Under the mast of a wheeled patient lift, one member must tie the mast's foot to a cross tube behind it. Datum: the underside of the foot plate, on the mast's centre.

- Front end: welded square to the foot plate's underside, where a 6 mm hole at the datum vents the tube into the mast. The front rail's rear face is 27 mm ahead of the datum.
- Rear end: welded to a 32 mm cross tube, 266 mm behind and 10 mm below the datum.
- Two side plates, 32 mm apart inside, are welded to its flanks. They start 134 mm behind the datum and follow a line that rises to the cross tube at 30°.
- A brake shaft, 11 mm hexagon, crosses 66 mm behind and 70 mm below the datum and must turn freely.
- Worst load: the foot pulls up with 2.2 kN while a 100 kg patient hangs.
- Indoor use, wiped with disinfectant; 150 a year.

The side plates fix the width at 32 mm, and the brake shaft lies between the two ends. A round tube bent once, through 120°, passes below the shaft and reaches both joints at the right angles.

I take 32 × 2 mm S355 tube. If it carried the whole foot pull alone, the moment where the side plates start would be 2.2 kN × 134 mm = 295 N m. Over 1,330 mm³ that is 222 MPa, under the steel's 355.

The bend has a 66 mm centreline radius, about twice the diameter, which a mandrel bender can make. Its inside stays about 23 mm clear of the shaft. A straight of 49 mm rises to the foot plate, and a longer one runs up to the cross tube, where a hole saw notches the end to 32 mm so that the weld has no gap to fill. Paint follows once the frame is welded.

The part in CadQuery (millimetres):

```python
"""Keel. Lies in its own xy plane, about the centre of its bend."""

from math import cos, radians, sin
import cadquery as cq


def polar(radius, angle, about=(0, 0)):
    return about[0] + radius * cos(radians(angle)), about[1] + radius * sin(radians(angle))


RAIL_Z = 320
TUBE_D, TUBE_WALL = 32, 2  # diameter of keel and cross tube, and the keel's wall
CROSS_Y = 200
FOOT_Z = 335
FOOT_T = 5
KEEL_R, KEEL_RISE, KEEL_SHORT = 66, 30, 6
KEEL_OUT = polar(KEEL_R, KEEL_RISE - 90)
KEEL_RUN = (CROSS_Y - KEEL_OUT[0]) / cos(radians(KEEL_RISE))
KEEL_Z = RAIL_Z - KEEL_RUN * sin(radians(KEEL_RISE)) - KEEL_OUT[1]
KEEL_DROP = FOOT_Z - FOOT_T - KEEL_Z


path = (
    cq.Workplane("XY")
    .moveTo(-KEEL_R, KEEL_DROP)
    .lineTo(-KEEL_R, 0)
    .threePointArc(polar(KEEL_R, 180 + (90 + KEEL_RISE) / 2), KEEL_OUT)
    .lineTo(*polar(KEEL_RUN - KEEL_SHORT, KEEL_RISE, KEEL_OUT))
    .wire()
)

cross_tube = (
    cq.Workplane("XY")
    .moveTo(*polar(KEEL_RUN, KEEL_RISE, KEEL_OUT))
    .circle(TUBE_D / 2)
    .extrude(TUBE_D, both=True)
)

result = (
    cq.Workplane("XZ", origin=(-KEEL_R, KEEL_DROP, 0))
    .circle(TUBE_D / 2)
    .circle(TUBE_D / 2 - TUBE_WALL)
    .sweep(path)
    .cut(cross_tube)
)
```
